Two folding blades are joined to a drone's motor by this hub. Datum: the top face of the motor's bell, on its axis.

- Bell: four M3 threads at (±5.5, ±12.5). A shaft head, 12.94 mm wide, stands 2 mm up in the middle.
- Each blade turns on an 8 x 18 mm dowel, 22 mm from the axis. The root is 24 mm across and 8 thick, centred 10.2 mm up. A 0.5 mm washer lies on each side, with a 0.7 mm wave spring under the lower one.
- A strap ties the dowels' upper ends. Its underside is at 14.7 mm, and its M3 screws stand at (±6.5, 0).
- Each blade pulls outward with 2.1 kN at full thrust. Torque is 3 N m.
- Blades must swing at least 90 degrees each way.
- Outdoor use with farm chemicals; 12,000 hubs a year.

The blade pull rules here. Each dowel is held at both ends, so the hub takes about 45% of the 2.1 kN, or 0.94 kN. Beside the dowel hole the 5 mm bar has 8 x 5 = 40 mm2 left, which gives 24 MPa. 6061-T6 carries that easily. The hub is milled from flat bar in two set-ups and anodised.

A central post rises to 14.7 mm and carries the strap. The strap is screwed down solid on it, so the blades between stay free to turn and the two screws carry none of the pull. The post is 19.2 mm wide and leaves 0.4 mm to each blade root.

A foot 3 mm thick spreads sideways for the four screws to the bell. At 13.7 mm from the axis they share 3 N m as 55 N each. A recess of 13 by 2.5 mm fits over the shaft's head and centres the hub.

The part in FreeCAD (millimetres):

```python
"""Blade hub."""

import FreeCAD as App
import Part
from FreeCAD import Vector

CLEAR_M3 = 3.4
BELL_TOP = 45
SHAFT_HEAD = (13, 2)
PIVOT_R, HUB_HALF, HUB_FOOT, HUB_SEAT, HUB_POST = 22, 8, 3, 5, 9.6
HUB_SCREW = (5.5, 12.5)
BLADE_ROOT = 8
STRAP_SCREW_X = 6.5
BLADE_PIN = (8, 18)
WASHER, WAVE_GAP = 0.5, 0.7  # a wave spring under the blade, pressed down by 0.5, gives it 0.15 N m of drag; its waves are not drawn
STRAP_THREAD, STRAP_CORE_HOLE = 8, 10
BLADE_Z = BELL_TOP + HUB_SEAT + WAVE_GAP + WASHER + BLADE_ROOT / 2
STRAP_Z = BLADE_Z + BLADE_ROOT / 2 + WASHER


def fourfold(x, y):
    return [(x, y), (-x, y), (-x, -y), (x, -y)]


def round_feature(d, start, end, at=(0, 0)):
    """A boss or a hole along z, d across."""
    return Part.makeCylinder(d / 2, end - start, Vector(at[0], at[1], start))


def upright_edges(shape, x, y):
    """The edges along z at (x, y) and its mirror images."""
    return [
        e for e in shape.Edges
        if e.BoundBox.XLength < 0.01 and e.BoundBox.YLength < 0.01
        and abs(abs(e.CenterOfMass.x) - x) + abs(abs(e.CenterOfMass.y) - y) < 0.01
    ]


def oblong(x, y, high, radius):
    """A block from -x to x and from -y to y, its upright edges rounded."""
    block = Part.makeBox(2 * x, 2 * y, high, Vector(-x, -y, 0))
    return block.makeFillet(radius, upright_edges(block, x, y))


def hub_bar(high, half=HUB_HALF):
    a, b = Vector(-PIVOT_R, -half, 0), Vector(PIVOT_R, -half, 0)
    c, d = Vector(PIVOT_R, half, 0), Vector(-PIVOT_R, half, 0)
    wire = Part.Wire([
        Part.LineSegment(a, b).toShape(),
        Part.Arc(b, Vector(PIVOT_R + half, 0, 0), c).toShape(),
        Part.LineSegment(c, d).toShape(),
        Part.Arc(d, Vector(-PIVOT_R - half, 0, 0), a).toShape(),
    ])
    return Part.Face(wire).extrude(Vector(0, 0, high))


def hub_plan(high):
    plan = hub_bar(high).fuse(oblong(HUB_POST, HUB_SCREW[1] + 4, high, 4)).removeSplitter()
    return plan.makeFillet(3.5, upright_edges(plan, HUB_POST, HUB_HALF))


def hub_post(high):
    return oblong(HUB_POST, HUB_HALF, high, 2)


HUB_HIGH, HUB_RECESS = STRAP_Z - BELL_TOP, SHAFT_HEAD[1] + 0.5
BLADE_PIVOTS, STRAP_SCREWS = ([(x, 0), (-x, 0)] for x in (PIVOT_R, STRAP_SCREW_X))

hub = hub_plan(HUB_FOOT).fuse(hub_bar(HUB_SEAT)).removeSplitter()
hub = hub.fuse(hub_post(HUB_HIGH)).removeSplitter()

hub = hub.cut(round_feature(SHAFT_HEAD[0], 0, HUB_RECESS))  # centred by the shaft's head
for at in BLADE_PIVOTS:
    hub = hub.cut(round_feature(BLADE_PIN[0], 0, HUB_SEAT, at))
for at in STRAP_SCREWS:
    hub = hub.cut(round_feature(3, HUB_HIGH - STRAP_THREAD, HUB_HIGH, at))
    hub = hub.cut(round_feature(2.5, HUB_HIGH - STRAP_CORE_HOLE, HUB_HIGH, at))
for at in fourfold(*HUB_SCREW):
    hub = hub.cut(round_feature(CLEAR_M3, 0, HUB_FOOT, at))

result = hub.removeSplitter()
Part.show(result)
```
